The lid of a toy drive unit, 128 x 48 mm on the brick grid, ends 15.6 mm above the split and carries a built hull on 16 x 6 studs of 4.8 mm. From the middle of the split (x forward, y left, z up), it shares the seats of 9.6 mm bushes at x = ±48, takes 4.9 mm snap pins at z = 9.2 along both sides, catching 6.85 mm deep, and meets 2.2 mm screws that rise 5.2 mm at (±60.5, ±12.8), (-15.6, 11) and (15.6, -11), the last two in recesses 4.6 mm wide and 2.1 deep. A charge board hangs at z = 11.7, with holes of 2.4 mm at (-44, 12) and 2.1 mm at (-38.5, 4.5), and its socket at x = -33.8, z = 9.2 in the left wall takes a 10.6 x 8.5 mm plug; its lamp shows through the same wall at x = -41.5, z = 10; the cell's top is at z = 9.4, gear frames at y = ±16.5 are pushed inward with 110 N, and 50,000 are needed a year.

The top is a brick face, so this is an ABS moulding with 1.6 mm walls and studs 0.02 mm over size for grip.

Pin holes follow the 8 mm pitch, nine on the right and eight on the left, where the charging socket takes the last place. Slides form them. Each is a blind socket, and the space behind its catch opens through the roof between the studs, so the cavity can form it.

Cross ribs at x = ±51.2 hang 9.4 mm from the roof and stand between the gear frames, so a push on one is passed to the other. A shorter rib ends 0.6 mm above the cell and keeps it down.

Spigots of 4.4 mm at the two middle screws register the halves. The charge board hangs on a screw boss, a peg and a rest. The screw lies under a stud, which gives it depth. Outside, a recess of 11.2 x 8.9 mm lets the plug's body in.

CAD program (CadQuery, mm):

```python
"""Upper case."""

import math
import cadquery as cq

PITCH = 8
BRICK = 9.6
GAP = 0.1  # outer faces stand inside the grid
ROOF = 1.2
STUD_D, STUD_H = 4.8, 1.7
GRIP = 0.02  # interference of studs, axles and bars in closed seats, on the diameter: a thumb presses them home; brick tools hold these faces to 0.005
LEAD_IN = 0.25
DRAFT = 0.6
LEAN = math.tan(math.radians(DRAFT))
BEAM_T = PITCH - 2 * GAP
HOLE_D, COUNTERBORE_D, COUNTERBORE_H = 4.9, 6.2, 0.8
LAND = 2.95  # half the parallel length of a hole
OUTPUT_X = 6 * PITCH
RISE = 1.2
CASE_STUDS = 16, 6
CASE_UP, CASE_DOWN = 1.5 * BRICK + RISE, 1.5 * BRICK - RISE
CASE_WALL, CASE_CORNER = 1.6, 0.6
CASE_Y = CASE_STUDS[1] * PITCH / 2 - GAP
CASE_HOLES = 9  # pin holes along the right side; the left has one less
SOCKET_WALL, CATCH_R, CATCH_W, CORING = 0.95, 2.75, 1.15, 2  # each pin hole is a blind socket, with a window behind its land for the pin's lips
CATCH_Y = CASE_Y - BEAM_T / 2 - LAND
ROOF_RIB = (51.2, 1.2, 9.4)
SCREW_PILOT = 1.7
BOARD_SCREW_L = 5
SPIGOT_H = 2
BOSS_R = 2.2
CORNER_SCREW, MIDDLE_SCREW = (60.5, 12.8), (-15.6, 11)
CORNER_SCREWS = [(i * CORNER_SCREW[0], j * CORNER_SCREW[1]) for i in (1, -1) for j in (1, -1)]
MIDDLE_SCREWS = [(i * MIDDLE_SCREW[0], i * MIDDLE_SCREW[1]) for i in (1, -1)]
CELL_SIZE = (20, 31.5, 8)
TAPE_T = 1
CELL_BAY = (33, 9.6)
TRANSFER_L = 2.9
SHEET, END_PLAY, CHAMFER = 1.2, 0.1, 0.3  # the gearbox's walls, and the lead-in of its holes and pegs
COVER_Z = 20.8  # from the middle to the inner face of each gearbox's cover; FRAME_Z is the same for its frame
FRAME_Z = COVER_Z - TRANSFER_L - 2 * END_PLAY - SHEET
FRAME_X = 62
POST_R = 1.6
PEG_D = 2
BUSH_R = 4.8
BOARD_T = 1.2
CHARGE_SIZE = (7.5, 5, 2.6)
CHARGE_X, CHARGE_Y, CHARGE_Z = -33.8, 21.4, RISE + PITCH + CHARGE_SIZE[2] / 2 + BOARD_T  # the charge board hangs face down at the left wall; places on it:
CHARGE_LAMP_AT = (7.7, -1.3)
CHARGE_SCREW = (10.2, -9.4)
CHARGE_PEG = (4.7, -16.9)
CHARGE_REST = (-0.8, -5.2)
CHARGE_RECESS = (11.2, 8.9, 0.7)
CHARGE_WINDOW = (7.7, 2.9)
CHARGE_LAMP_WINDOW = 2
CELL_LANE = 1.3


def span(studs):
    return studs * PITCH - 2 * GAP


def turned(*profile):
    """A solid of revolution about z, from (radius, z) corners."""
    return cq.Workplane("XZ").polyline(profile).close().revolve(360, (0, 0, 0), (0, 1, 0))


def pilot(d, mouth, floor):
    """A hole along z with a lead-in at its mouth."""
    return turned((0, mouth), (d / 2 + CHAMFER, mouth), (d / 2, mouth + math.copysign(CHAMFER, floor - mouth)), (d / 2, floor), (0, floor))


def boss(r, floor, top):
    """A drafted post that has this radius at its top."""
    return turned((0, floor), (r + LEAN * abs(top - floor), floor), (r, top), (0, top))


def peg(d, root, tip):
    return turned((0, root), (d / 2, root), (d / 2, tip - math.copysign(CHAMFER, tip - root)), (d / 2 - CHAMFER, tip), (0, tip))


OUTPUTS_AT = [(-OUTPUT_X, 0), (OUTPUT_X, 0)]


def rib(x, width, y0, y1, floor, top):
    """A drafted rib that has this size at its top."""
    grow = 2 * LEAN * (top - floor)
    return (
        cq.Workplane("XY", origin=(x, (y0 + y1) / 2, floor))
        .rect(width + grow, y1 - y0 + grow)
        .extrude(top - floor, taper=DRAFT)
    )


def arches(holes, r, y0, y1, floor, z, webbed=False):
    """Drafted blocks from y0 to y1, with round tops about lines at these x and that z."""
    foot = r + LEAN * (z - floor)
    profile = cq.Workplane("XZ")
    for x in holes:
        profile = (
            profile.moveTo(x + foot, floor)
            .lineTo(x + r, z)
            .threePointArc((x, z + r), (x - r, z))
            .lineTo(x - foot, floor)
            .close()
        )
    blocks = profile.extrude(-CASE_Y)
    if webbed and len(holes) > 1:
        web = (
            cq.Workplane("XZ", origin=(holes[0], 0, floor))
            .rect(holes[-1] - holes[0], z - floor + r - 0.5, centered=False)
            .extrude(-CASE_Y)
        )
        blocks = blocks.union(web)
    return blocks.intersect(rib(0, 2 * FRAME_X, y0, y1, floor - 1, z + r + GAP))


def case_envelope(depth):
    """The outside of a case half, from the split down."""
    outline = cq.Sketch().rect(span(CASE_STUDS[1]), span(CASE_STUDS[0])).vertices().fillet(CASE_CORNER)
    return cq.Workplane("YX").placeSketch(outline).extrude(depth, taper=DRAFT)


HOLE_ROW = [(k - CASE_HOLES // 2) * PITCH for k in range(CASE_HOLES)]
UPPER_HOLES = {0: HOLE_ROW[1:], 180: HOLE_ROW}


def side_sockets(holes, z):
    """Pin holes in the left wall, as far as their catches."""
    r, rim, step = HOLE_D / 2, COUNTERBORE_D / 2, CASE_Y - COUNTERBORE_H
    socket = (
        cq.Workplane("XY", origin=(0, 0, z))
        .polyline([(0, CATCH_Y - GAP), (r, CATCH_Y - GAP), (r, CATCH_Y + 2 * LAND), (r + 0.15, step), (rim, step), (rim + 0.05, CASE_Y), (0, CASE_Y)])
        .close()
        .revolve(360, (0, 0, 0), (0, 1, 0))
    )
    row = cq.Workplane("XY")
    for x in holes:
        row = row.union(socket.translate((x, 0, 0)))
    return row


def catch_windows(holes, depth, socket):
    """They open outward through the floor, so the sockets stay closed to the inside; a slot cores the wall under each."""
    windows = arches(holes, CATCH_R, CATCH_Y - CATCH_W, CATCH_Y - GAP / 2, -depth, -socket)
    for x in holes:
        windows = windows.union(rib(x, CORING, CATCH_Y - CATCH_W / 2, CASE_Y - CASE_WALL, -depth, -socket - HOLE_D / 2 - ROOF))
    return windows


def case_tub(depth, socket, rows, rib_x, rib_w, rib_h):
    """What both case halves share, drawn below the split: walls, blind sockets, seats for the gearboxes' bushes, and two cross ribs between their frames."""
    floor, catch, reach = CASE_WALL - depth, CATCH_Y + 0.65, FRAME_Z - GAP - LEAN * rib_h
    cross_rib = rib(rib_x, rib_w, -reach, reach, floor, floor + rib_h).faces(">Z").edges("|X").chamfer(2 * CHAMFER)
    inside = (
        cq.Workplane("YX")
        .rect(span(CASE_STUDS[1]) - 2 * CASE_WALL, span(CASE_STUDS[0]) - 2 * CASE_WALL)
        .extrude(-floor, taper=DRAFT)
    )
    tub = case_envelope(depth).cut(inside)
    for turn, holes in rows.items():
        sleeves = arches(holes, HOLE_D / 2 + SOCKET_WALL, CATCH_Y, CASE_Y - CASE_WALL + 0.3, floor, -socket)
        ends = arches(holes, CATCH_R + SOCKET_WALL, CATCH_Y - CATCH_W - SOCKET_WALL, catch, floor, -socket, webbed=True)
        for solid in (sleeves, ends, cross_rib):
            tub = tub.union(solid.rotate((0, 0, 0), (0, 0, 1), turn))
        for solid in (side_sockets(holes, -socket), catch_windows(holes, depth, socket)):
            tub = tub.cut(solid.rotate((0, 0, 0), (0, 0, 1), turn))
    bushes = (
        cq.Workplane("XZ", origin=(0, CASE_Y + 1, 0))
        .pushPoints(OUTPUTS_AT)
        .circle(BUSH_R + GAP / 2)
        .extrude(2 * (CASE_Y + 1))
    )
    return tub.cut(bushes)


def on_charge_board(spot):
    return CHARGE_X - spot[0], CHARGE_Y + spot[1]


def charge_openings():
    """In the left wall: a recess for the charging plug, and windows for its socket and lamp."""
    inside = CASE_Y - CASE_WALL - 2 * GAP
    plug = cq.Workplane("XZ", origin=(CHARGE_X, CASE_Y, RISE + PITCH))
    recess = plug.rect(*CHARGE_RECESS[:2]).extrude(CHARGE_RECESS[2]).edges("|Y").fillet(1)
    window = plug.rect(*CHARGE_WINDOW).extrude(CASE_Y - inside).edges("|Y").fillet(0.6)
    lamp = (
        cq.Workplane("XZ", origin=(on_charge_board(CHARGE_LAMP_AT)[0], CASE_Y, CHARGE_Z - BOARD_T - CHARGE_LAMP_WINDOW / 4))
        .circle(CHARGE_LAMP_WINDOW / 2)
        .extrude(CASE_Y - inside)
    )
    return recess.union(window).union(lamp)


def make_upper_case():
    roof, cell_top, r = CASE_UP - CASE_WALL, CASE_WALL - CASE_DOWN + TAPE_T + CELL_SIZE[0], SCREW_PILOT / 2 + 0.04
    piece = case_tub(CASE_UP, PITCH + RISE, UPPER_HOLES, *ROOF_RIB)
    piece = (
        piece.edges("|Y")
        .filter(lambda e: abs(e.Center().z + roof) < 0.01 and abs(abs(e.Center().x) - ROOF_RIB[0]) < ROOF_RIB[1])
        .fillet(CASE_WALL / 4)  # roots of the cross ribs
    )
    for x, y in CORNER_SCREWS:  # ribs from the corner bosses to the end walls
        piece = piece.union(rib(x + math.copysign(SHEET, x), 2 * SHEET, y - BOSS_R + 0.6, y + BOSS_R - 0.6, -roof, 0))
    piece = piece.union(rib(0, CELL_BAY[0] / 2 if False else CELL_BAY[0] / 2, CELL_LANE + 0.8, CELL_LANE + 0.8 + SHEET, -roof, -cell_top - 0.6))  # keeps the cell down
    piece = cq.Workplane(obj=piece.val().mirror("XY"))

    for x, y in MIDDLE_SCREWS:
        piece = piece.union(peg(2 * BOSS_R, 0, -SPIGOT_H).translate((x, y, 0)))
    for spots, mouth in ((CORNER_SCREWS, 0), (MIDDLE_SCREWS, -SPIGOT_H)):
        post = boss(BOSS_R, roof, 0)
        bore = turned((0, mouth), (r + CHAMFER, mouth), (r, mouth + CHAMFER), (r - LEAN * (roof - mouth), roof - 1), (0, roof - 1))
        for x, y in spots:
            piece = piece.union(post.translate((x, y, 0))).cut(bore.translate((x, y, 0)))

    studs = (
        cq.Workplane("XY", origin=(0, 0, CASE_UP))
        .rarray(PITCH, PITCH, *CASE_STUDS)
        .circle((STUD_D + GRIP) / 2)
        .extrude(STUD_H)
        .faces(">Z")
        .edges()
        .chamfer(LEAD_IN)
    )
    piece = piece.union(studs)

    rest, pin, screw = [(*on_charge_board(spot), 0) for spot in (CHARGE_REST, CHARGE_PEG, CHARGE_SCREW)]
    piece = (
        piece.union(boss(0.9, roof, CHARGE_Z).translate(rest))
        .union(boss(POST_R, roof, CHARGE_Z).translate(pin))
        .union(peg(PEG_D, CHARGE_Z, CHARGE_Z - BOARD_T - CHAMFER).translate(pin))
        # under a stud, which gives the screw its depth
        .union(boss(BOSS_R, roof, CHARGE_Z).translate(screw))
        .cut(pilot(SCREW_PILOT, CHARGE_Z, CHARGE_Z - BOARD_T + BOARD_SCREW_L + 0.6).translate(screw))
    )
    return piece.cut(charge_openings())


result = make_upper_case()
```
